Job: the piston and rod that work a gripper's jaws, in one cylinder of 42 mm bore at 207 bar. Take the rod's front end as datum.

A 25 mm gland with two seals, two guide bands and a wiper surrounds the rod. At the forward stop the gland's inner face is 52.2 mm behind the datum, and the head rests on it. The stroke is 19.9 mm.

On the front end sits a plate with a slot 16 mm wide and 2 mm deep, which must not turn. An M12 × 1.25 bolt clamps it with 60 kN. The bolt enters 46.5 mm, its last 17.5 mm are threaded, and near the mouth its shank is 12.42 mm thick. The plate can pull with 18.5 kN at 16 mm off the axis, and press on the rod with 28.7 kN there when one jaw is blocked in opening. The front end works in sea water, the rest in oil. The seals pass over the front end at assembly. Make 30 a year.

Rod and head are one piece, turned in a single chucking so that the seal grooves run true, and the rod is then ground to 24.96 mm. The material is martensitic stainless, EN 1.4418, bought tempered to 700 MPa.

The off-centre pull bends the rod with 18.5 kN × 16 mm = 296 N m. Round the 12.5 mm bolt hole that makes about 207 MPa, plus 50 MPa of tension. The off-centre push is worse: 28.7 kN × 16 mm = 459 N m makes about 321 MPa, plus 78 MPa of compression and 164 MPa from the bolt's 60 kN. That is 563 MPa in all in the full rod, against a yield of 700 MPa. The tongue on its front end has less steel, 15.9 mm wide across a round of 23.1 mm: there the same three make 456 + 134 + 281 = 871 MPa, so its rim would yield and the bolt lose preload. The stock named below must therefore change to EN 1.4542 +P1070, which yields at 1000 MPa.

A tongue 15.9 mm wide and 2.2 mm high fits the plate's slot. It is higher than the slot is deep, so the plate seats on the tongue alone. The seals' lead-in cone starts behind the tongue, where the rod is whole all round.

The hole is plain for 31 mm to centre the bolt's shank, and threaded from there to 49 mm, where the bolt is bent least. The head is 11.4 mm thick, with one groove for a seal on its O-ring and one for a guide band.

The model, in OpenSCAD:

```openscad
// Piston. Origin on the rod's end.

$fn = 96;
eps = 0.01;

PIVOT_X = 26;
PIVOT_Z = 41;
POSE = 22;  // each jaw's angle from shut: as it stands,
FULL_OPEN = 42;  // and with the tips 170 apart
DRIVE_X = 21;  // actuation pins
DRIVE_Z = 16;
LEVER = PIVOT_Z - DRIVE_Z;
HEEL_LEAN = POSE - atan2(PIVOT_X - DRIVE_X, LEVER);  // a shut jaw's heel slot leans back by this
LEAD_IN = 20;  // cones that a seal passes
EDGE = 0.5;  // chamfers
BREAK = 0.3;
RUN = 0.04;  // the rod is ground this much under 25
BODY_L = 52.5;
SPIGOT_L = 21;
BORE_D = 42;
ROD_D = 25;
METAL_GAP = 0.3;
SEAL_W = 3.2;
SEAL_DEPTH = 3.75;
BAND_T = 1.55;
PISTON_BAND_W = 4;
LAND = 1.2;
SEAL_LAND = 1.8;
PISTON_L = SEAL_LAND + SEAL_W + PISTON_BAND_W + 2 * LAND;
TONGUE_W = 16;
TONGUE_H = 2.2;
TONGUE_PLAY = 0.1;
ROD_LEAD = 2.5;  // the cone for the seals begins behind the tongue
ROD_PILOT_DEPTH = 31;  // the pilot bore centres the bolt's shank
ROD_TAP_DEPTH = 49;  // the thread lies deep, where the bolt is least bent
ROD_DRILL_DEPTH = 53;
PLATE_BACK = 12.5;
PLATE_SLOT_DEPTH = 2;
PLATE_HOLE = 12.5;
CENTRE_D = 12;
CENTRE_PITCH = 1.25;

// How far the rod stands ahead of its drawn place with the jaws open by this angle.
function rod_travel(angle) = LEVER * (tan(angle - HEEL_LEAN) - tan(POSE - HEEL_LEAN));

ROD_END_X = DRIVE_X + PLATE_BACK - PLATE_SLOT_DEPTH;
ROD_L = BODY_L + SPIGOT_L + rod_travel(FULL_OPEN) - ROD_END_X;  // fully open, the piston meets the spigot
PISTON_SEAL_AT = ROD_L + SEAL_LAND;
PISTON_BAND_AT = PISTON_SEAL_AT + SEAL_W + LAND;
TAPER = tan(LEAD_IN);

// Rod and piston with the grooves for seal and band, turned about X.
module turned_body() {
    rod = (ROD_D - RUN) / 2;
    r = (BORE_D - METAL_GAP) / 2;
    end = ROD_L + PISTON_L;
    tip = rod - ROD_LEAD * TAPER;
    rotate([0, 90, 0])
        rotate_extrude()
            difference() {
                polygon([
                    [0, 0], [0, end], [r - EDGE, end], [r, end - EDGE],
                    [r, ROD_L + BREAK], [r - BREAK, ROD_L], [rod, ROD_L],
                    [rod, TONGUE_H + ROD_LEAD], [tip, TONGUE_H], [tip, 0]
                ]);
                translate([BORE_D / 2 - SEAL_DEPTH, PISTON_SEAL_AT])
                    square([SEAL_DEPTH, SEAL_W]);
                translate([BORE_D / 2 - BAND_T, PISTON_BAND_AT])
                    square([BAND_T, PISTON_BAND_W]);
            }
}

// Pilot bore with its chamfer, then the blind thread and the 140 degree point of its drill.
module centre_hole() {
    pilot = PLATE_HOLE / 2;
    r = CENTRE_D / 2;
    core = (CENTRE_D - CENTRE_PITCH) / 2;
    rotate([0, 90, 0])
        rotate_extrude()
            polygon([
                [0, -eps], [pilot + BREAK + eps, -eps], [pilot, BREAK],
                [pilot, ROD_PILOT_DEPTH], [r, ROD_PILOT_DEPTH],
                [r, ROD_TAP_DEPTH], [core, ROD_TAP_DEPTH],
                [core, ROD_DRILL_DEPTH], [0, ROD_DRILL_DEPTH + core * tan(20)]
            ]);
}

// The flats on both sides of the tongue.
module tongue_sides() {
    for (side = [0, 1])
        mirror([0, side, 0])
            translate([-eps, (TONGUE_W - TONGUE_PLAY) / 2, -ROD_D])
                cube([TONGUE_H + eps, ROD_D, 2 * ROD_D]);
}

difference() {
    turned_body();
    tongue_sides();
    centre_hole();
}
```
